Inside a flooded, towed hull, an upright echo sounder of about 0.3 kg must be gripped firmly, yet come out for repair with one hand tool. The sounder is a 56 mm cylinder in a 1 mm rubber sleeve, and its height and heading are set elsewhere. The part fixes to an upright aluminium plate whose face lies 8 mm to starboard of the sounder's axis and which is cut away for 34 mm ahead of and behind it, with two M4 threads 40 mm ahead of that axis, one 11 mm above the other; steel ballast begins 49 mm ahead of the axis and 7.5 mm below the lower thread, and the hull leaves 33 mm to each side. It is always wet, in fresh or brackish water, and 150 are made a year.

Two threads are all there is, so the same two screws must both hold the part and close it. I make a ring with an ear that reaches 45 mm ahead, and slit ring and ear along the middle with a 1.5 mm cut. The screws pass through both jaws into the plate and pull the outer jaw toward it.

Acetal suits this: it flexes without cracking, and sets up no corrosion against wet aluminium. The ring is milled from plate, with a 58 mm bore for the sleeved sounder and a 3 mm wall, so it stays within 32 mm of the axis. It is 22 mm high, which covers both screws and clears the ballast. The ear is 20 mm across, and 3.5 mm fillets ease the corners where it meets the ring. A 0.5 mm chamfer at the top of the bore leads the rubber in.

CAD program (build123d, mm):

```python
"""Sounder clamp."""

from build123d import *

M4_CLEAR = 4.5
SPINE_Y = 8
SLIT, EAR_Y, EAR_CORNER = 1.5, -12, 3.5  # the slit, and the ear's port face
SOUNDER_X = 119
SOUNDER_D = 56
EDGE = 0.5
CLAMP_FOOT, CLAMP_H, CLAMP_WALL, LINER_T, CLAMP_EAR = -24, 22, 3, 1, 45
CLAMP_SCREWS = [(79, -18.5), (79, -7.5)]
FAR = 100  # beyond any wall
CLAMP_BORE = SOUNDER_D + 2 * LINER_T


def clamp_outline():
    with BuildSketch() as outline:
        Circle(CLAMP_BORE / 2 + CLAMP_WALL)
        with Locations((0, EAR_Y)):
            Rectangle(CLAMP_EAR, SPINE_Y - EAR_Y, align=(Align.MAX, Align.MIN))
        corners = outline.vertices().group_by(Axis.X)
        fillet(corners[1] + corners[2], EAR_CORNER)
        fillet(outline.vertices().group_by(Axis.X)[0], 1)
    return outline.sketch


with BuildPart() as clamp:
    extrude(clamp_outline(), amount=CLAMP_H)
    with Locations((0, 0, CLAMP_H)):
        CounterSinkHole(CLAMP_BORE / 2, CLAMP_BORE / 2 + EDGE, counter_sink_angle=90)
    Box(FAR, SLIT, FAR, align=(Align.MAX, Align.CENTER, Align.CENTER), mode=Mode.SUBTRACT)
    with Locations(Plane.XZ):
        with Locations(*[(x - SOUNDER_X, z - CLAMP_FOOT) for x, z in CLAMP_SCREWS]):
            Hole(M4_CLEAR / 2)

result = clamp.part
```
